- Covers a turning steering gear and its slewing bearing against dirt and fingers. Datum: the carrier's underside, depths downward.
- Held between that underside and the bearing's fixed inner ring (148 to 196 mm across) by six M8 screws on a 172 mm circle. A 147.9 mm pilot passes through the middle.
- Turning parts inside: bearing ring 234 mm across, depth 4 to 29; gear 270 mm across, depth 29 to 43.5. The teeth need greasing in place.
- Outside: the carrier's apron, inner radius 123, reaches depth 16.5. A crossbar of inner radius 139 slides past.
- A fixed 40 mm tube round the drive pinion stands 149 mm from the centre, in line with one of the six screws.
- No load but the clamping and the wheel's 11.8 kN, which passes through the clamped face. Splashing water. 400 a year.

Only 4 mm of radius separates the gear's tips from the crossbar. A 1 mm sheet skirt, 275 mm outside, leaves 1.5 mm on each side; a cast wall would not fit.

The shell is stepped because the apron comes down close to the bearing. The upper part is 240 mm across, 3 mm inside the apron and 2 mm outside the bearing ring. It widens at a depth of 27 mm to pass over the gear, and the skirt ends at 46, which is 2.5 mm below the teeth.

DC01 spins readily into two steps, and at 400 a year a former costs far less than drawing dies. The flat top is the clamped flange, with six 9 mm holes. It is closed from there to its edge: much of its outer 8 mm lies outside the carrier's edge, at radius 112, where any hole would let dirt and splashes in on the bearing ring. A 41 mm cut lets the pinion's tube in with 0.5 mm all round. Three 6 mm holes in the step admit grease. The teeth run from radius 130.5 to 135, and the holes, centred at radius 131, open from 128 to 134, over 3.5 of those 4.5 mm. Centred at 128.5 they would end at 131.5 and miss most of the teeth. Zinc plating follows the cutting.

The model, in CadQuery:

```python
"""Ring guard."""

from math import cos, radians, sin
import cadquery as cq


def polar(radius, angle):
    return radius * cos(radians(angle)), radius * sin(radians(angle))


def circle_of(count, radius, first=0):
    return [polar(radius, first + k * 360 / count) for k in range(count)]


CLEAR = {3: 3.4, 4: 4.5, 5: 5.5, 6: 6.6, 8: 9, 14: 15}
STEER_M = 2
RING_TEETH = 133
PINION_TEETH = 16
STEER_R, STEER_ANGLE = STEER_M * (RING_TEETH + PINION_TEETH) / 2, 120
SLEW_BORE = 148
SLEW_SCREWS = circle_of(6, 86)  # M8
GUARD_T, GUARD_HUB_D, GUARD_D, GUARD_STEP, GUARD_H = 1, 240, 275, 27, 46
GUARD_GREASE_HOLE_D = 6
GUARD_GREASE_HOLES = [polar(131, 90 + k * 45) for k in (-1, 0, 1)]  # over the gear's teeth
EAR_HOLE = 41

EAR_AT = polar(STEER_R, STEER_ANGLE)
BORE_R, HUB_R, RIM_R = (SLEW_BORE + 1) / 2, GUARD_HUB_D / 2, GUARD_D / 2
BEND = 2  # radius on the hollow side of each bend
BEND_OUT = BEND + GUARD_T

# The half section of the spun shell: out along the top, back along the underside
guard = (
    cq.Workplane("XZ")
    .moveTo(BORE_R, 0)
    .lineTo(HUB_R - BEND_OUT, 0)
    .tangentArcPoint((BEND_OUT, -BEND_OUT))
    .lineTo(HUB_R, -GUARD_STEP + BEND)
    .tangentArcPoint((BEND, -BEND))
    .lineTo(RIM_R - BEND_OUT, -GUARD_STEP)
    .tangentArcPoint((BEND_OUT, -BEND_OUT))
    .lineTo(RIM_R, -GUARD_H)
    .lineTo(RIM_R - GUARD_T, -GUARD_H)
    .lineTo(RIM_R - GUARD_T, -GUARD_STEP - BEND_OUT)
    .tangentArcPoint((-BEND, BEND))
    .lineTo(HUB_R + BEND, -GUARD_STEP - GUARD_T)
    .tangentArcPoint((-BEND_OUT, BEND_OUT))
    .lineTo(HUB_R - GUARD_T, -BEND_OUT)
    .tangentArcPoint((-BEND, BEND))
    .lineTo(BORE_R, -GUARD_T)
    .close()
    .revolve(360, (0, 0, 0), (0, 1, 0))
)

holes = (
    cq.Workplane("XY")
    .pushPoints(SLEW_SCREWS)
    .circle(CLEAR[8] / 2)
    .pushPoints(GUARD_GREASE_HOLES)
    .circle(GUARD_GREASE_HOLE_D / 2)
    .pushPoints([EAR_AT])
    .circle(EAR_HOLE / 2)
    .extrude(GUARD_H + 1, both=True)
)

result = guard.cut(holes)
```
